Each arm of our inspection drone comes off for transport, and we need the joint: 80 a year.

It connects two tubes in line, 40 mm outside and 0.8 mm thick, whose ends stand 1 mm apart. Take the middle of that gap as datum. Along its top line each tube has a notch, 3.1 mm wide and open at the end, with its round bottom centred 6 mm from the datum, and a 3.4 mm hole 22 mm from it. Use these to set the tube's angle and depth and to keep it in if the grip is lost.

Full thrust puts 28 N m of bending and 70 N of shear on the joint, and it must not rattle. An electrical plug, 21 × 10.5 mm, passes through the middle. The hub's plates, 24 mm above and below the axis, end 41 mm inboard of the datum. The crew has hex keys and cold hands.

A split sleeve grips both tubes without play, so I mill one from 6061-T6 bar; 80 a year doesn't pay for an extrusion die. It is 70 mm long, which stays 6 mm clear of the hub plates.

The bore is 40.05 mm and the ring 44 mm outside. As a plain ring it sees 28 N m / 2,620 mm³, about 11 MPa, which leaves ample room for the slit and holes. One 1.5 mm slit runs lengthwise along the bottom, so the ring is never cut across. Four M3 pinch screws cross it in a keel and close the sleeve, two on each tube.

The wall alone is only 2 mm thick. A flat-topped rib along the top raises that to 5 mm, enough to seat two 3 mm pins at ±6 mm and thread two M3 key screws at ±22 mm. The pins stop the tubes and set their angle; the screws hold them in.

It is powder-coated white, with the bore, pin holes, threads and screw seats masked. The coat is at least 0.06 mm thick, which would take 0.12 mm off the bore, and the tubes have only 0.05 mm of play in it.

CAD program (CadQuery, mm):

```python
"""Arm coupler."""

import math
import cadquery as cq

M3, M3_CORE, M3_CLEAR = 3, 2.5, 3.4
EDGE = 0.4  # lead-in chamfer at both mouths of the bore
SLIT = 1.5
PIN_HOLE = 2.98
ARM_D = 40
COUPLER_L, COUPLER_D, COUPLER_BORE = 70, 44, ARM_D + 0.05
COUPLER_LUG_W, COUPLER_LUG_Z, COUPLER_RIB_W, COUPLER_RIB_Z = 11, -27.5, 8, 25
COUPLER_SCREW_X, COUPLER_SCREW_Z, COUPLER_SEAT, COUPLER_SEAT_D = (-29, -9, 9, 29), -23.6, 5, 6.2
COUPLER_THREAD = 8
COUPLER_PIN_X, COUPLER_KEY_X = 6, 22  # each tube stops on a pin in its notch, which clocks it, and a key screw through its wall keeps it in


def polar(r, angle):
    return r * math.cos(math.radians(angle)), r * math.sin(math.radians(angle))


PINCH_HOLES = [(x, COUPLER_SCREW_Z) for x in COUPLER_SCREW_X]
COUPLER_PINS, COUPLER_KEYS = ([(-x, 0), (x, 0)] for x in (COUPLER_PIN_X, COUPLER_KEY_X))


def holes(face, points, d, depth):
    """Round holes that run `depth` along the normal of the workplane `face`."""
    return face.pushPoints(points).circle(d / 2).extrude(depth)


def keel(d, half, level):
    """The flanks that run from a flat, `half` wide to each side at height `level`, tangent to a circle of diameter d."""
    turn = math.degrees(math.atan2(level, half) + math.acos(d / 2 / math.hypot(half, level)) * (1 if level < -d / 2 else -1))
    x, y = polar(d / 2, turn)
    return [(-x, y), (-half, level), (half, level), (x, y)]


lug = keel(COUPLER_D, COUPLER_LUG_W / 2, COUPLER_LUG_Z)
rib = keel(COUPLER_D, COUPLER_RIB_W / 2, COUPLER_RIB_Z)[::-1]

coupler = (
    cq.Workplane("YZ")
    .polyline(lug)
    .threePointArc((COUPLER_D / 2, 0), rib[0])
    .lineTo(*rib[1])
    .lineTo(*rib[2])
    .lineTo(*rib[3])
    .threePointArc((-COUPLER_D / 2, 0), lug[0])
    .close()
    .moveTo(0, 0)
    .circle(COUPLER_BORE / 2)
    .extrude(COUPLER_L / 2, both=True)
)
coupler = (
    coupler.faces("<X or >X")
    .edges("%CIRCLE")
    .edges(cq.selectors.RadiusNthSelector(0))
    .chamfer(EDGE)
)

# the one slit runs lengthwise, so the whole ring carries the bending
coupler = coupler.cut(cq.Workplane("XY").box(COUPLER_L, SLIT, COUPLER_D).translate((0, 0, -COUPLER_D / 2)))

seat = cq.Workplane("XZ", origin=(0, COUPLER_SEAT, 0))
middle = cq.Workplane("XZ")
top = cq.Workplane("XY", origin=(0, 0, COUPLER_RIB_Z))
result = (
    coupler
    .cut(holes(seat, PINCH_HOLES, COUPLER_SEAT_D, -COUPLER_D / 2))
    .cut(holes(seat, PINCH_HOLES, M3_CLEAR, COUPLER_SEAT))
    .cut(holes(middle, PINCH_HOLES, M3, COUPLER_THREAD))
    .cut(holes(middle, PINCH_HOLES, M3_CORE, COUPLER_D / 2))
    .cut(holes(top, COUPLER_PINS, PIN_HOLE, -COUPLER_RIB_Z))
    .cut(holes(top, COUPLER_KEYS, M3, -COUPLER_RIB_Z))
)
```
